The middle of a gripper's face is open over its moving drive and needs closing against chips. The seat is a round recess, Ø39.4 and 1.4 mm deep, with three M2.5 threads at radius 16, at 90°, 210° and 330°. Taking the seat as zero, the drive and the jaws' inner ends pass at −0.2 mm. The jaws' raised pads, at 30°, 150° and 270°, come in to radius 20, and fingers screwed to them sweep across the whole middle at +2.4 mm. Workpieces may brush against it, but it carries no set load. 500 a year are required.

Between the seat and the fingers there are 2.4 mm. A 2 mm sheet uses most of that and still leaves 0.4 mm for flat fingers to pass. Stainless 304 needs no coating where workpieces rub. The outline is laser-cut and the holes are countersunk in a jig, so no die is needed.

- A diameter of 38.8 mm drops into the recess with 0.3 mm all round.
- Three flats, 17.6 mm from the centre, keep 2.4 mm clear of the pads when the jaws are fully in.
- The underside is plain, since the drive passes only 0.2 mm below it.
- The screws must not stand up into the fingers' path, so their holes are countersunk to Ø5.5. The sink is 1.3 mm deep and leaves 0.7 mm of sheet beneath.
- The upper edges are rounded by 0.2 mm.

The part in build123d (millimetres):

```python
"""Cover."""

from math import cos, radians, sin
from build123d import *

JAW_ANGLES = (270, 150, 30)
BOLT_ANGLES = (90, 210, 330)
COVER_D = 38.8
COVER_T = 2
COVER_FLAT_R = 17.6
COVER_SCREW_R = 16
COVER_SINK_D = 5.5
COVER_EDGE = 0.2
COVER_HOLE_D = 2.9
BELOW = (Align.CENTER, Align.CENTER, Align.MAX)
FROM_LEFT = (Align.MIN, Align.CENTER)


def polar(r, angle, y=0):
    """The point r out along the ray at that angle, and y to the left of the ray."""
    a = radians(angle)
    return r * cos(a) - y * sin(a), r * sin(a) + y * cos(a)


def bore(d, depth, lead=0):
    """A hole down from each current location, with a 45 degree lead-in."""
    Cylinder(d / 2, depth, align=BELOW, mode=Mode.SUBTRACT)
    if lead:
        Cone(d / 2, d / 2 + lead, lead, align=BELOW, mode=Mode.SUBTRACT)


with BuildPart() as cover:
    with BuildSketch():
        Circle(COVER_D / 2)
        with PolarLocations(COVER_FLAT_R, 3, JAW_ANGLES[0]):
            Rectangle(COVER_D, COVER_D, align=FROM_LEFT, mode=Mode.SUBTRACT)
    extrude(amount=COVER_T)
    fillet(cover.edges().group_by(Axis.Z)[-1], COVER_EDGE)
    with Locations(*[(*polar(COVER_SCREW_R, a), COVER_T) for a in BOLT_ANGLES]):
        bore(COVER_HOLE_D, COVER_T, (COVER_SINK_D - COVER_HOLE_D) / 2)

result = cover.part
```
